A padded cuff ties the patient's shin to the powered leg of a walking trainer. We need the stiff piece at its front that passes the force on, 400 a year.

The datum is the middle of the shell's height, on the cuff's centre line; z is up. With its strap, the cuff's front is a 24 mm flat that runs into a 78 mm radius on each side. It is 125 mm high and reaches from z −60 to 65. Four M5 screws hold it, 22° round each curve from the flat, at z 32 and −8. A bracket ahead carries your piece by one M6 hand screw on the centre line at z −8; its threaded boss has a 9 mm spigot.

If the patient's knee gives way, the shin pushes forward with about 500 N, spread over the shell. Keep all edges inside the padding's outline.

The shell must follow the cuff, or it would press on two lines. I roll a 2 mm sheet to a 78 mm inside radius on both sides of a 24 mm flat. Each wing wraps 34°, far enough to take the screws at 22° and to hold the shin sideways.

It is 90 mm high, so the padding stands out by at least 15 mm above and below. The corners have a 10 mm radius.

The middle is the weakest place, because a 9.2 mm hole for the boss and a 7 mm deep notch in the top edge leave 74 mm of height. Half the push, 250 N, acts about 28 mm to each side: 7 N m, or 142 MPa. Mild steel holds that, and the boss stiffens the same spot.

The holes are laser-cut in the flat blank, 5.5 mm for the M5 screws. Only the wings are rolled, so the boss sits on a true flat.

The model, in FreeCAD:

```python
"""Shin shell."""

import FreeCAD as App
import Part
from FreeCAD import Vector
from math import cos, radians, sin

CLEAR = {3: 3.4, 4: 4.5, 5: 5.5, 6: 6.6, 8: 9, 10: 11, 12: 13.5}
BORE_GAP = 0.2  # round a welded spigot


def polar(radius, angle, about=(0, 0)):
    return (about[0] + radius * cos(radians(angle)), about[1] + radius * sin(radians(angle)))


CLAMP_Z = -93
BOSS_M6 = [(9, 1.8), (14, 8)]
CUFF_R = 76
CUFF_FLAT = 24
SHELL_NOTCH = (20, 7)
SHELL_T, SHELL_H, SHELL_WRAP, SHELL_Z = 2, 90, 34, -85
CUFF_SCREW_AT = 22
CUFF_SCREW_Z = (-53, CLAMP_Z)
WEB_THICK = 2
SHELL_R = CUFF_R + WEB_THICK


def band(radius):
    """Points along one side of the shell, from its right end to its left."""
    right = [polar(radius, 90 - SHELL_WRAP * f, (CUFF_FLAT / 2, 0)) for f in (1, 0.5, 0)]
    left = [(-x, y) for x, y in reversed(right)]
    return [Vector(x, y, -SHELL_H / 2) for x, y in right + left]


def band_edges(p):
    return [
        Part.Arc(p[0], p[1], p[2]).toShape(),
        Part.LineSegment(p[2], p[3]).toShape(),
        Part.Arc(p[3], p[4], p[5]).toShape(),
    ]


def cuff_screws(radius, d, z=0):
    """Measured from a height z under the knee."""
    length = 30
    cutters = []
    for row in CUFF_SCREW_Z:
        for side in (1, -1):
            out = Vector(side * sin(radians(CUFF_SCREW_AT)), cos(radians(CUFF_SCREW_AT)), 0)
            base = Vector(side * CUFF_FLAT / 2, 0, row - z) + out * (radius - length / 2)
            cutters.append(Part.makeCylinder(d / 2, length, base, out))
    return cutters


outer = band(SHELL_R + SHELL_T)
inner = band(SHELL_R)
profile = Part.Wire([
    *band_edges(outer),
    Part.LineSegment(outer[-1], inner[-1]).toShape(),
    *reversed(band_edges(inner)),
    Part.LineSegment(inner[0], outer[0]).toShape(),
])
shell = Part.Face(profile).extrude(Vector(0, 0, SHELL_H))
shell = shell.makeFillet(10, [e for e in shell.Edges if abs(e.Length - SHELL_T) < 0.01])

notch = Part.makeBox(
    SHELL_NOTCH[0], 2 * CUFF_R, 2 * SHELL_NOTCH[1],
    Vector(-SHELL_NOTCH[0] / 2, 0, SHELL_H / 2 - SHELL_NOTCH[1]),
)
notch = notch.makeFillet(5, [e for e in notch.Edges if abs(e.Length - 2 * CUFF_R) < 0.01])
shell = shell.cut(notch)

bore = Part.makeCylinder(
    (BOSS_M6[0][0] + BORE_GAP) / 2, 2 * CUFF_R,
    Vector(0, 0, CLAMP_Z - SHELL_Z), Vector(0, 1, 0),
)
shell = shell.cut(bore)
for screw in cuff_screws(SHELL_R, CLEAR[5], SHELL_Z):
    shell = shell.cut(screw)

result = shell
Part.show(result)
```
